This is the visible top face of a robot vacuum cleaner, and it covers a flat round deck that has an 8 mm hole in its middle. It also closes the deck's other openings: two of 23 × 24 mm over the wheels, one of 26 × 18 mm over the plugs, and ten screw holes of up to 4.2 mm. Measured from the deck's middle, a rim of 149 mm radius stands 4 mm above the deck; its front half belongs to the bumper and moves 4 mm rearward in a knock, and nothing may stop it. An oval key bezel, 34 × 23 mm with its length across the robot, is centred 78.5 mm ahead of the middle, and a gate stub 1.6 mm wide and 1.5 mm high sticks out at deck level from its left end. The plate is wiped, scuffed and pushed under sofas, so it must not stand above the rim; 100,000 are needed a year.

The moving rim sets the diameter. It comes in to 145 mm radius at the front, so the plate ends at 144 mm and keeps 1 mm clear, which leaves a 5 mm groove all round at rest. I mould it in PC-ABS, which takes knocks better than plain ABS, in a polished cavity.

At 3.2 mm thick it lies 0.8 mm below the rim, so a sofa's edge scrapes the rim first. The underside is flat, for adhesive over the whole deck except its openings. The sprue sits in the middle of that hidden face, where the deck's 8 mm hole takes its stub. The bezel's opening is 0.3 mm longer and wider than the bezel. A round pocket of 4 mm, 2 mm deep from below, swallows the bezel's gate stub, so nobody has to trim it flush if it is at most 1.1 mm long. The pocket's 1.2 mm roof would stop the stub from above, so the bezel goes on the deck first and the plate comes down over it. The top edge is rounded.

The model, in build123d:

```python
"""Top plate. z = 0 is the floor under the robot, 69 mm below the deck's top; the nose points to -y, +x is the robot's left."""

import math
from build123d import *

ADD = Mode.ADD
CUT = Mode.SUBTRACT
DRAFT = 0.6
PLATE_R, PLATE_T = 144, 3.2
DECK_TOP = 69
KEY_Y = -78.5
BEZEL_L, BEZEL_W = 34, 23


def discs(points, d):
    with BuildSketch() as outline:
        with Locations(*[p[:2] for p in points]):
            Circle(d / 2)
    return outline.sketch


def oval(at, length, width, turn=0):
    with BuildSketch() as outline:
        with Locations(at[:2]):
            SlotOverall(length, width, rotation=turn)
    return outline.sketch


def shape(*points):
    """A closed outline through corners (x, y); a point (x, y, "arc") is the middle of an arc."""
    corners = list(zip(points[-1:] + points[:-1], points, points[1:] + points[:1]))
    with BuildSketch() as outline:
        with BuildLine():
            add([Edge.make_three_point_arc(a, b[:2], c) if len(b) == 3 else Edge.make_line(b, c) for a, b, c in corners if len(c) == 2])
        make_face()
    return outline.sketch


def sharp_edges(body, sense, levels=()):
    """A body's outside (1) or inside (-1) corners; with levels, those that lie at these heights."""
    sides = {}
    for face in body.faces():
        for edge in face.edges():
            if not levels or any(all(abs((edge @ t).Z - z) < 0.001 for t in (0, 0.5, 1)) for z in levels):
                sides.setdefault(edge, []).append(face)
    bend = lambda edge, one, other: one.normal_at(edge @ 0.5).cross(other.normal_at(edge @ 0.5)).dot(edge % 0.5)
    return ShapeList(edge for edge, faces in sides.items() if len(faces) == 2 and sense * bend(edge, *faces) > 0.1)


def pad(outline, z0, z1, taper=DRAFT, on=Plane.XY, mode=ADD, r=0):
    """Extrudes outlines from z0 to z1, narrowing on the way by the taper; r rounds every edge but those at z0."""
    start, way, solids = on.offset(z0), on.z_dir * math.copysign(1, z1 - z0), []
    for face in [f for o in (outline if isinstance(outline, list) else [outline]) for f in o.faces()]:
        with BuildPart() as prism:
            extrude(start * face, abs(z1 - z0), dir=way)
            if taper:
                draft([f for f in prism.faces() if abs(f.normal_at().dot(way)) < 0.5], Plane(start.origin, z_dir=way), taper)
            if r:
                fillet([e for e in sharp_edges(prism, 1) if (e @ 0.5 - start.origin).dot(way) > 0.01], r)
        solids.append(prism.part)
    return add(solids, mode=mode)


def cut(outline, z0, z1, taper=DRAFT, on=Plane.XY, r=0):
    pad(outline, z0, z1, taper, on, CUT, r)


def turned(*profile, at=((0, 0),), mode=ADD):
    """Revolves a profile of (radius, z) about upright axes."""
    with BuildPart() as body:
        revolve(Plane.XZ * shape(*profile), Axis.Z)
    with Locations(*at):
        return add(body.part, mode=mode)


top = DECK_TOP + PLATE_T
with BuildPart() as plate:
    turned((0, DECK_TOP), (PLATE_R, DECK_TOP), (PLATE_R, top - 0.5), (PLATE_R - 0.15, top - 0.15, "arc"), (PLATE_R - 0.5, top), (0, top))
    cut(oval((0, KEY_Y), BEZEL_L + 0.3, BEZEL_W + 0.3), DECK_TOP, top, 0)
    cut(discs([(BEZEL_L / 2 - 0.5, KEY_Y)], 4), DECK_TOP, DECK_TOP + 2, 0)  # for the stub of the bezel's gate

result = plate.part
```
